Up to 20 mL spilled over a shaker's heated tube block must be caught round it and led out at the front, beyond a case rim whose top is 5 mm above the block's underside and which reaches 4.5 mm outside the block. From the centre of the block's underside, the block is 110 × 78 mm with 4 mm radius lugs round (±26, ±43), and its 116 × 100 mm flange, top at 15 mm, has 3.4 mm holes at (±48, ±46) and a 3 mm sponge gasket to be squeezed to 2.25 mm; the lid, 130 mm wide, closes at 30 mm between y = 53 and a bowed front at -57.5, with a 3 mm wide snap barb there, and turns about y = 58.5, z = 30 on two 13 mm knuckles at x = ±38 with M2 screws, until it rests on this part's back at 105 degrees. The block reaches 100 °C, the hinges carry 30 N, cleaning is with 70% ethanol, and the yearly need is 2,000.

Standing on a 100 °C block, the frame needs a plastic that stays stiff well above that, hence polycarbonate. At 2,000 a year a mould pays for the deck, hinges and spout in one piece; side pins form the hinge holes.

A 2 mm deck surrounds the block with 0.4 mm of play and presses on the gasket. Four bosses reach 2.25 mm below it to the flange, so they set the squeeze, however hard the screws are tightened. They are closed on top, so their threaded inserts open no leak.

The deck drains through a 16 × 2.8 mm spout, about 7 mm in front of the case rim. The skirt ends 7 mm above the block's underside and clears that rim by 2 mm.

Each hinge has two 4 mm cheeks, 13.6 mm apart, which leave the knuckle 0.3 mm at each side. The open lid rests on the back wall about 13.5 mm below the hinge axis, just under the deck, whose edge supports it; ribs on the deck brace the wall above against the hinges' pull. A 1 mm bead at the front holds the lid's barb.

The model, in CadQuery:

```python
"""Block frame. The rim is z = 0. The deck is sealed to the block and drains at the front; the skirt under it stands out over the spill rim."""

import math
import cadquery as cq

DRAFT = 1
INSIDE_R = 0.5
BOSS_D = 7
DECK_Z = 78
CRANK_H = 21
TABLE_Z = DECK_Z + CRANK_H
TABLE_H = 11
CARRIER_Z = TABLE_Z + TABLE_H
CARRIER_H = 16
PLATE_Z = CARRIER_Z + CARRIER_H
PLATE_T = 8
LUG_R = 4
LUG_BLEND = 3.5
BLOCK = (110, 78)
BLOCK_Z = PLATE_Z + PLATE_T
BLOCK_R = 2
FLANGE_TOP = 15
GASKET_GAP = 2.25
BLOCK_SCREWS = [(x, y) for x in (-26, 26) for y in (-43, 43)]
FRAME_SCREWS, FRAME_INSERT = [(x, y) for x in (-48, 48) for y in (-46, 46)], (4, 5)
FRAME_W, FRAME_BACK, FRAME_CORNER, FRAME_FRONT, FRAME_R, FRAME_T = 130, 53, -52, -57.5, 3, 2
RIM_Z = BLOCK_Z + 30
FRAME_H = 23
TROUGH = RIM_Z - BLOCK_Z - FLANGE_TOP - GASKET_GAP - FRAME_T  # depth of the frame's deck under its rim
DRAIN, DRAIN_Y, DRAIN_T = (16, 2.8), FRAME_FRONT + 3.9, 1.5
HINGE_X, HINGE_W, HINGE_OUT, KNUCKLE_R, CHEEK_W, HINGE_PLAY, HINGE_HOLE = 38, 13, 5.5, 3.5, 4, 0.3, 2.2
HINGE_L, HINGE_RIBS = HINGE_W + 2 * (HINGE_PLAY + CHEEK_W), [HINGE_X - 4.5, HINGE_X + 3.5]
HINGE_Y = FRAME_BACK + HINGE_OUT
BEAD_W = 3
BEAD_OUT = 1
BEAD_H = 0.6
BARB_SLOPE = 35


def slope(angle):
    return math.tan(math.radians(angle))


def pegs(d, h, z, draft=DRAFT):
    """Cones of diameter d at their tips, which stand h above z at the frame's screws."""
    root = d / 2 + h * slope(draft)
    return cq.Workplane("XY", origin=(0, 0, z)).pushPoints(FRAME_SCREWS).circle(root).extrude(h, taper=draft)


def plate(z, h, grow=0):
    """The block's outline with its four screw lugs, widened by grow; it cuts the deck's opening."""
    edge = BLOCK[1] / 2 + grow
    body = (
        cq.Workplane("XY", origin=(0, 0, z))
        .rect(BLOCK[0] + 2 * grow, 2 * edge)
        .extrude(h)
        .edges("|Z")
        .fillet(BLOCK_R + grow)
    )
    for x, y in BLOCK_SCREWS[1::2]:
        lugs = (
            cq.Workplane("XY", origin=(x, 0, z))
            .slot2D(2 * (y + LUG_R + grow), 2 * (LUG_R + grow), 90)
            .extrude(h)
        )
        body = body.union(lugs)
    return (
        body.edges("|Z")
        .filter(lambda e: abs(abs(e.Center().y) - edge) < 0.01 and abs(e.Center().x) < BLOCK[0] / 2 - 2 * BLOCK_R)
        .fillet(LUG_BLEND - grow)
    )


def module_plan(inset=0, z=0):
    """A rounded outline with a bowed front."""
    outline = (
        cq.Workplane("XY")
        .moveTo(FRAME_W / 2, FRAME_BACK)
        .lineTo(-FRAME_W / 2, FRAME_BACK)
        .lineTo(-FRAME_W / 2, FRAME_CORNER)
        .threePointArc((0, FRAME_FRONT), (FRAME_W / 2, FRAME_CORNER))
        .close()
        .val()
    )
    outline = outline.fillet2D(FRAME_R, outline.Vertices())
    if inset:
        outline = outline.offset2D(-inset)[0]
    return outline.translate(cq.Vector(0, 0, z))


def module_body(inset, z, h, draft):
    """The module's outline, drawn down from z by h; it narrows by the draft."""
    top = module_plan(inset, z)
    bottom = module_plan(inset + h * slope(draft), z - h)
    return cq.Workplane(obj=cq.Solid.makeLoft([top, bottom], True))


def hinge_cheek():
    cheek = (
        cq.Workplane("YZ")
        .circle(KNUCKLE_R)
        .extrude(CHEEK_W, both=True)
        .polyline([(0, 0), (-HINGE_OUT - 1, 0), (-HINGE_OUT - 1, -15), (0, -KNUCKLE_R)])
        .close()
        .extrude(CHEEK_W, both=True)
    )
    hole = cq.Workplane("YZ").circle(HINGE_HOLE / 2).extrude(2 * CHEEK_W, both=True)
    sides = cq.Workplane("XY").rect(CHEEK_W, 20).extrude(16, taper=DRAFT)
    sides = sides.union(sides.mirror("XY"))
    return cheek.cut(hole).intersect(sides)


under = -TROUGH - FRAME_T
frame = (
    module_body(0, 0, FRAME_H, DRAFT)
    .cut(module_body(FRAME_T, 0, TROUGH, DRAFT))
    .faces("|Z")
    .faces(">Z[1]")
    .edges()
    .fillet(INSIDE_R)
)
frame = frame.cut(module_body(FRAME_T - under * slope(DRAFT), under, FRAME_H + under, -0.5))
frame = frame.cut(plate(under, FRAME_T, 0.4))

# spout
spout = (
    cq.Workplane("XY", origin=(0, DRAIN_Y, under))
    .slot2D(*[s + 2 * DRAIN_T for s in DRAIN])
    .extrude(-FRAME_H - under, taper=0.5)
)
drain = cq.Workplane("XY", origin=(0, DRAIN_Y, 1 - TROUGH)).slot2D(*DRAIN).extrude(-FRAME_H, taper=-0.5)
frame = frame.union(spout).cut(drain)

# closed bosses for brass inserts, which stand on the block's flange and set the gasket's squeeze
feet = (
    cq.Workplane("XY", origin=(0, 0, under - GASKET_GAP))
    .pushPoints(FRAME_SCREWS)
    .circle(BOSS_D / 2)
    .extrude(GASKET_GAP)
)
frame = (
    frame.union(feet)
    .union(pegs(BOSS_D, FRAME_INSERT[1] + 0.5, under))
    .cut(pegs(FRAME_INSERT[0] - 0.1, FRAME_INSERT[1] + 1, under - GASKET_GAP, 0.5))
)

# ribs that brace the back wall against the hinges' pull, and a pair of cheeks for each hinge
ribs = (
    cq.Workplane("XY", origin=(0, FRAME_BACK - 1 - 8 / 2, -TROUGH))
    .pushPoints([(s * x, 0) for s in (-1, 1) for x in HINGE_RIBS])
    .rect(1.6, 8)
    .extrude(TROUGH, taper=0.5)
)
frame = frame.union(ribs)
cheek = hinge_cheek()
for x in (-HINGE_X, HINGE_X):
    for side in (-1, 1):
        frame = frame.union(cheek.translate((x + side * (HINGE_L - CHEEK_W) / 2, HINGE_Y, 0)))

# bead for the lid's snap
bead = (
    cq.Workplane("YZ", origin=(0, FRAME_FRONT, 0))
    .polyline([
        (1, 0),
        (0.3 - BEAD_OUT, 0),
        (-BEAD_OUT, -0.3),
        (-BEAD_OUT, -BEAD_H),
        (1, -BEAD_H - (BEAD_OUT + 1) * slope(BARB_SLOPE)),
    ])
    .close()
    .extrude(BEAD_W / 2, both=True)
)
result = frame.union(bead)
```
